- In a small colour sensor, lamps and a light detector share one board. This part keeps the lamps' light from reaching the detector directly, and holds the board at its height.
- Datum: optical axis; z = 0 at the sensor's front face.
- It stands on a lens flange: flat at z = 2.7 mm, from 6.4 to 17 mm in diameter, with a dome inside that rises to z = 3.7.
- The board's underside is at z = 25.5 mm. The detector is on the axis and the lamps are round it.
- The housing at z = 2.7 is 20.2 x 19.0 mm inside, and slightly wider higher up.
- Lamp light must still reach the outer part of the lens.
- Plugging in a lead from above pushes on the board with up to 30 N. The socket's middle is 3 mm off the optical axis.
- 20,000 a year, used indoors.

A tube between lens and board does both jobs. It's 22.8 mm long with a 1 mm wall, 7.6 mm inside at the board and about 8.1 mm at the foot. The foot clears the lens's dome and stands on the flat flange. The difference is draft, so a single core pin forms the bore. I mould it in black ABS, which absorbs stray light.

The 30 N from the plug goes down the tube, 3 mm off its axis: 30 / 27 mm² = 1.1 MPa on average and about 3 MPa at one edge, so the board needs no posts of its own.

To centre the tube I add a cross of ribs at the foot, 20.0 x 18.8 mm, which leaves 0.1 mm to the housing on each side. The ribs are only 1.6 mm thick, so four open quarters remain for the lamps' light. They are 8 mm high, which keeps the tube upright during assembly.

The part in OpenSCAD (millimetres):

```openscad
// Sensor baffle.

$fn = 96;

DRAFT = 0.6;
WALL = 1.5;
UPRIGHT_SOCKET = [16, 13.2, 12.4];
THIN_BOARD = 1;
SENSOR_HALF = [11.6, 11];
SENSOR_HEIGHT = 44;
BAFFLE_BORE = 7.6;
SENSOR_BOARD_Z = SENSOR_HEIGHT - WALL - UPRIGHT_SOCKET[0] - THIN_BOARD;
eps = 0.01;

// How far a drafted wall moves over that height.
function lean(height) = height * tan(DRAFT);

// A drafted round post or core pin on the z axis, which has that diameter at its tip.
module post(diameter, root, tip) {
    translate([0, 0, root])
        cylinder(h = tip - root, r1 = diameter / 2 + lean(tip - root), r2 = diameter / 2);
}

// A drafted rectangular rib, which has that size at its root.
module rib(size, height) {
    inset = 2 * lean(height);
    linear_extrude(height = height, scale = [1 - inset / size[0], 1 - inset / size[1]])
        square(size, center = true);
}

// A tube that keeps the lamps' light from the detector; it stands on the lens and carries the board.
module sensor_baffle() {
    foot = WALL + 1.2;
    difference() {
        union() {
            post(BAFFLE_BORE + 2, foot, SENSOR_BOARD_Z);
            translate([0, 0, foot]) {
                rib([2 * SENSOR_HALF[0] - 3.2, 1.6], 8);
                rib([1.6, 2 * SENSOR_HALF[1] - 3.2], 8);
            }
        }
        post(BAFFLE_BORE - 2 * lean(eps), foot - eps, SENSOR_BOARD_Z + eps);
    }
}

sensor_baffle();
```
